- Fixed, hollow axle that joins a wheel motor to a robot's axle bar and leads its cable out.
- Datum: the bar's end face, on the axis; + is outward, mm.
- Bar: bore 12.02, open to −41. Two M5 set screws press from below at −8 and −22.
- Rubber shaft seal runs on 12 from 3 to 8.
- Ball bearing, 12 bore, from 9 to 17. It slides on from the bar's end and needs a stop at 17; its inner ring is 17 across.
- Stator plate: aluminium, bore 12.00, from 19 outward. The wires turn off sideways from 28.2 on.
- Cable: 5 across. A rubber plug round it, 8.6 across when free and 6 long, must seal at the inner end.
- Loads: 150 N upward at 67, and 6 N m of motor reaction from plate to bar.
- Rain and fertiliser. 12,000 a year.

Rain and fertiliser reach the inner end, and the seal needs a clean running face, so the axle is turned from stainless bar. 303 cuts easily.

A 6 mm bore passes the cable. At the inner end it widens to 8 mm for 6 mm, which squeezes the plug onto the cable. The outer end stops at 28 mm, just before the wires turn off.

A collar of 15.5 mm between 17 and 19 stops the bearing on one side and the stator plate on the other, and stays inside the bearing's inner ring. Up to the collar the axle measures 11.98 mm, so bearing and bar slide on. Beyond it a knurled seat of 12.04 mm is pressed into the plate and takes the motor's reaction.

A flat, 5 mm from the axis, lies under both set screws and keeps the axle from turning. It is also the weakest section: 150 N × 70 mm give about 74 MPa there, around a third of the steel's yield.

CAD program (CadQuery, mm):

```python
"""Motor axle. Its press seat is knurled, and takes the motor's reaction; a seal in its other end grips the lead. z runs outward from the bar's end face, and -y is down."""

import cadquery as cq

AXLE_D, AXLE_BORE, AXLE_Z = 12, 6, (-33, 28)
AXLE_FLAT, FLAT_Z = 5, (-26, -3)
LEAD_SEAL = (8, 6)
COLLAR_D, COLLAR_Z = 15.5, (17, 19)
PRESS = 0.04
SLIP_R = AXLE_D / 2 - 0.01  # f6: the bearing's inner ring stands still, and slides on


def turned(profile):
    """A half section (r, z), revolved about z."""
    return cq.Workplane("XZ").polyline(profile).close().revolve(360, (0, 0, 0), (0, 1, 0))


def axle_profile():
    z0, z1, r, seat = *AXLE_Z, SLIP_R, (AXLE_D + PRESS) / 2
    return [(r - 0.8, z0), (r, z0 + 0.8), (r, COLLAR_Z[0]), (COLLAR_D / 2, COLLAR_Z[0]), (COLLAR_D / 2, COLLAR_Z[1]), (seat, COLLAR_Z[1]), (seat, z1 - 0.6), (seat - 0.6, z1)]


axle = turned([(AXLE_BORE / 2, AXLE_Z[0]), *axle_profile(), (AXLE_BORE / 2, AXLE_Z[1])])

lead_seal = cq.Workplane("XY", origin=(0, 0, AXLE_Z[0])).circle(LEAD_SEAL[0] / 2).extrude(LEAD_SEAL[1])
axle = axle.cut(lead_seal)

flat = (
    cq.Workplane("XY", origin=(0, -AXLE_FLAT - AXLE_D / 2, sum(FLAT_Z) / 2))
    .box(AXLE_D, AXLE_D, FLAT_Z[1] - FLAT_Z[0])
)
axle = axle.cut(flat)

result = axle
```
